- Two jobs on a robot joint's motor shaft: clamp the rear bearing's inner ring, and carry the encoder's magnet ring.
- Datum: rear face of that inner ring, z = 0, z rearward.
- Shaft: thread M20 x 0.5 from z 0.8 to 6.
- Magnet ring: sintered and brittle, 29 x 22.5 x 2.5, at z 2.5 to 5. A sensor reads its rim from the side.
- Fixed parts: a spring of 23.8 bore at z 0 to 1.1, then a lip of 23.4 bore up to z 2.
- Behind the nut a fixed bearing and its boss, 23.6 across, begin at z 7. A circuit board lies at z 7.4.
- Tightened to 2 N m from the rear, with thread lock; up to 4,950 rpm; may warm to about 90 °C.
- 1,500 needed a year.

One turned piece of 6061-T6 is both nut and magnet carrier. Aluminium doesn't disturb the magnet's field, and thread, magnet seat and clamping face come from one chucking.

- The body is 22.36 across and clears the fixed lip by 0.5.
- The same diameter centres the magnet with 0.14 of play, left dry. Warmed by 70 °C the hub grows by 22.4 × 0.0000236 × 70 = 0.04 mm, so it can't burst the ring.
- The ring rests on a 24 mm shoulder at z 5. Outside it the flange stands back by 0.15, which sets the thickness of a soft bond on the ring's face.
- The flange is 28 across, so the magnet's rim stands free for the sensor.
- Four 1.5 mm holes in the flange take a four-pin spanner. The magnet is already in place when the nut is tightened, and through holes would open onto it, 1 mm down, where a long pin presses on the brittle ring. So they are blind, 0.5 deep, and milled flat, since a drill's point would break through. That leaves 0.5 of aluminium over the shoulder and 0.35 over the bond. At 2 N m each pin bears 2,000 / (4 × 12.25) = 41 N, which is 41 / (1.5 × 0.5) = 54 MPa on the hole's wall; 6061-T6 yields at about 275. Nothing rises above z 6.

The part in build123d (millimetres):

```python
"""Encoder hub."""

from math import cos, radians, sin
from build123d import *

BOND = 0.04  # comes off the magnet's seat, which stays dry
EDGE = 0.3  # edge breaks and lead-ins
SCREW_ANGLES = [0, 90, 180, 270]
REAR_BEARING = (20, 27, 4)
GLUE_GROOVE_DEPTH = 0.15
HUB_NOSE_D = 22.4
NUT_H, NUT_FLANGE_D, NUT_FLANGE_T, NUT_HOLE, NUT_HOLE_PCD = 6, 28, 1, 1.5, 24.5
NUT_HOLE_DEPTH = 0.5  # blind and milled flat, so that the spanner's pins can't reach the magnet
TARGET_SHOULDER_D = 24  # the ring lies on it, and the flange outside it stands back by the bond line


def polar(r, angle):
    return r * cos(radians(angle)), r * sin(radians(angle))


def circle_of(d, angles, z=0):
    return [(*polar(d / 2, a), z) for a in angles]


def half_section(*corners):
    """The outline of a turned piece from (diameter, z) corners."""
    with BuildSketch(Plane.XZ) as outline:
        with BuildLine():
            Polyline([(d / 2, z) for d, z in corners], close=True)
        make_face()
    return outline.sketch


def rims(part, *places):
    """The round edges at these (diameter, z)."""
    return [e for e in part.edges().filter_by(GeomType.CIRCLE) for d, z in places if abs(e.radius - d / 2) < 1e-4 and abs(e.arc_center.Z - z) < 1e-4]


flange, seat, thread = NUT_H - NUT_FLANGE_T, HUB_NOSE_D - BOND, REAR_BEARING[0]
bond = flange + GLUE_GROOVE_DEPTH
with BuildPart() as hub:
    revolve(half_section((thread, 0), (seat, 0), (seat, flange), (TARGET_SHOULDER_D, flange), (TARGET_SHOULDER_D + 2 * GLUE_GROOVE_DEPTH, bond),
                         (NUT_FLANGE_D, bond), (NUT_FLANGE_D, NUT_H), (thread, NUT_H)), Axis.Z)
    chamfer(rims(hub, (seat, 0)), EDGE)
    # For a pin spanner
    with Locations(circle_of(NUT_HOLE_PCD, SCREW_ANGLES, NUT_H)):
        Hole(NUT_HOLE / 2, NUT_HOLE_DEPTH)

result = hub.part
```
